An actuator moves an artificial foot by pushing and pulling at its heel. This pin joins the two.

1. The foot ends in a fork 24 mm wide overall with a 12.2 mm gap. Both arms have 8 mm reamed holes in aluminium.
2. Between them sits the ball of a rod end, 12 mm wide with an 8 mm bore.
3. Peak force is 2.0 kN across the pin, in either direction, reversing at every step.
4. The foot swings 36 degrees about it.
5. The pin comes out by hand tools whenever the actuator is serviced, and cannot work out while walking.
6. Dust and some moisture, just above the open heel of a shoe.
7. Four pieces a year.

Each fork arm is 5.9 mm thick and takes 1.0 kN. From the middle of an arm to the middle of half the ball is about 6 mm, so the pin bends with 6 N m. On 8 mm that is about 120 MPa, which turned 42CrMo4 bears easily in reversal. Shear is only 20 MPa.

The shank is 7.96 mm, a sliding fit, so it pushes out without a press. Nickel plating keeps it from rusting into the aluminium.

A flat head, 12 mm across and 2 mm high, stops one end. At the other a 6 mm groove takes a standard snap clip. The groove starts 24.1 mm from the head, just outside the fork, so the thin neck carries no bending. A 0.6 mm chamfer leads the pin through the ball.

The part in build123d (millimetres):

```python
"""Heel pin."""

import math
from build123d import *

PLAY = 0.04
BLOCK_W = 24
HEEL_PIN_D = 8


def outline(corners):
    """A face through corners (x, y, radius)."""
    runs = []
    for k, (x, y, r) in enumerate(corners):
        at = Vector(x, y)
        back, on = ((Vector(*corners[j % len(corners)][:2]) - at).normalized() for j in (k - 1, k + 1))
        half = math.acos(back.dot(on)) / 2
        reach = r / math.tan(half)
        runs.append((at + back * reach, at + (back + on).normalized() * (r / math.sin(half) - r), at + on * reach, r))
    edges = []
    for (a, m, b, r), following in zip(runs, runs[1:] + runs[:1]):
        edges += [Edge.make_three_point_arc(a, m, b)] if r else []
        edges += [Edge.make_line(b, following[0])] if (following[0] - b).length > 1e-6 else []
    face = Face(Wire(edges))
    return face if face.normal_at().Z > 0 else -face


def spun(profile, mode=Mode.ADD):
    """Revolves a profile of (radius, height) about z."""
    with BuildSketch(Plane.XZ) as section:
        add(outline([(r, z, 0) for r, z in profile]))
    return revolve(section.sketch, Axis.Z, mode=mode)


HEEL_GROOVE, HEEL_CLIP, CLIP_T = -BLOCK_W - 0.9, (6, 12), 0.7  # DIN 6799 6

r, end = (HEEL_PIN_D - PLAY) / 2, HEEL_GROOVE - 2
with BuildPart() as heel_pin:
    spun([(0, end), (r - 0.6, end), (r, end + 0.6), (r, HEEL_GROOVE), (HEEL_CLIP[0] / 2, HEEL_GROOVE), (HEEL_CLIP[0] / 2, HEEL_GROOVE + CLIP_T + 0.1), (r, HEEL_GROOVE + CLIP_T + 0.1), (r, 0), (6, 0), (6, 1.5), (5.5, 2), (0, 2)])

result = heel_pin.part
```
